Four linear axes in a laboratory instrument each need a mount that holds the stepper motor square to its lead screw. It also stops the carriage if the home sensor fails.

Datum: the plane on which the rail is seated, the rail's centreline, and the face that the carriage strikes.

- Motor: NEMA 17, 42.3 mm square, axis 28 mm above the seat. It has a 22 mm pilot, 2 mm high, and M3 threads on a 31 mm square. It stands on the side away from the carriage.
- Base plate: M4 threads 26.5 mm to each side, 5 mm behind the struck face.
- Carriage: 32 mm wide, from 4 to 16 mm above the seat.

Worst load: a stalled motor gives 400 N mm on a screw of 2 mm lead. At an efficiency of 0.36 that is 400 × 2π × 0.36 / 2 = 450 N along the screw, either way. Axes lie flat or stand upright, indoors. Plan for 1,600 a year.

Screw and rail must stay parallel, so the motor's register has to be true to the foot. I mill the mount from 6061-T6, with profile, register and motor holes in one set-up. The 22.1 mm bore leaves the pilot 0.05 mm all round.

The carriage overlaps the two lower motor screws. Their heads, 3 mm high, therefore sit in 4 mm counterbores, and the carriage meets the flat face instead.

The body is 42 mm wide, like the motor. Ears carry the foot out to 62 mm, so the M4 screws can be reached from above beside it.

The 450 N acts 28 mm up and tips the mount about the foot's rear edge, 5 mm from the screws. Each screw then pulls 450 × 28 / 5 / 2 = 1,260 N. The ears are the weakest section, 10 mm wide and 6 mm thick: 1,260 × 5.5 / (10 × 6² / 6) = 116 MPa, about half the alloy's yield stress.

The part in build123d (millimetres):

```python
"""Motor mount."""

from build123d import *

UP = (0, 0, 1)
BACK = (0, 1, 0)
RIGHT = (1, 0, 0)
CUT = Mode.SUBTRACT
SCREW_Z = 28


def at(x, y, z, way=UP, across=None):
    """A place whose z axis points along way."""
    return Plane((x, y, z), x_dir=across or (BACK if way[0] else RIGHT), z_dir=way).location


def grid(xs, ys, zs, way=UP):
    return [at(x, y, z, way) for x in xs for y in ys for z in zs]


def on(bases, places):
    return [base * place for base in bases for place in places]


def sunk(places, depth):
    return on(places, [Pos(0, 0, -depth)])


MOTOR_HOLES = grid([-4], (-15.5, 15.5), (SCREW_Z - 15.5, SCREW_Z + 15.5), RIGHT)  # NEMA 17
EAR_HOLES = grid([-5], (-26.5, 26.5), [6])


def outline(corners):
    """A face through corners (u, v) or (u, v, radius)."""
    with BuildSketch(mode=Mode.PRIVATE) as sketch:
        Polygon(*[c[:2] for c in corners], align=None)
        for u, v, *radius in corners:
            if any(radius):
                fillet(sketch.vertices().sort_by_distance((u, v, 0))[0], *radius)
    return sketch.face()


def slab(plane, shape, span, mode=Mode.ADD):
    """Extrudes a face or list of corners, drawn on a main plane, between two coordinates."""
    way, face = Vector(*map(abs, plane.z_dir)), outline(shape) if isinstance(shape, list) else shape
    extrude(Pos(way * min(span)) * plane.location * face, max(span) - min(span), dir=way, mode=mode)


def rod(places, d, length, mode=Mode.ADD):
    """Cylinders that stand on the places; with a negative length they hang from them."""
    with Locations(*sunk(places, -length / 2)):
        Cylinder(d / 2, abs(length), mode=mode)


def drill(places, d, depth):
    rod(places, d, -depth, CUT)


def eared(width, height):
    half = width / 2
    slab(Plane.YZ, [(-31, 0), (31, 0), (31, 6), (half, 6, 1.7), (half, height, 3), (-half, height, 3), (-half, 6, 1.7), (-31, 6)], (-10, 0))
    drill(EAR_HOLES, 4.5, 6)


with BuildPart() as mount:
    eared(42, 49)
    drill([at(0, 0, SCREW_Z, RIGHT)], 22.1, 10)
    drill(MOTOR_HOLES, 3.4, 6)
    rod(MOTOR_HOLES, 6.2, 4, CUT)

result = mount.part
```
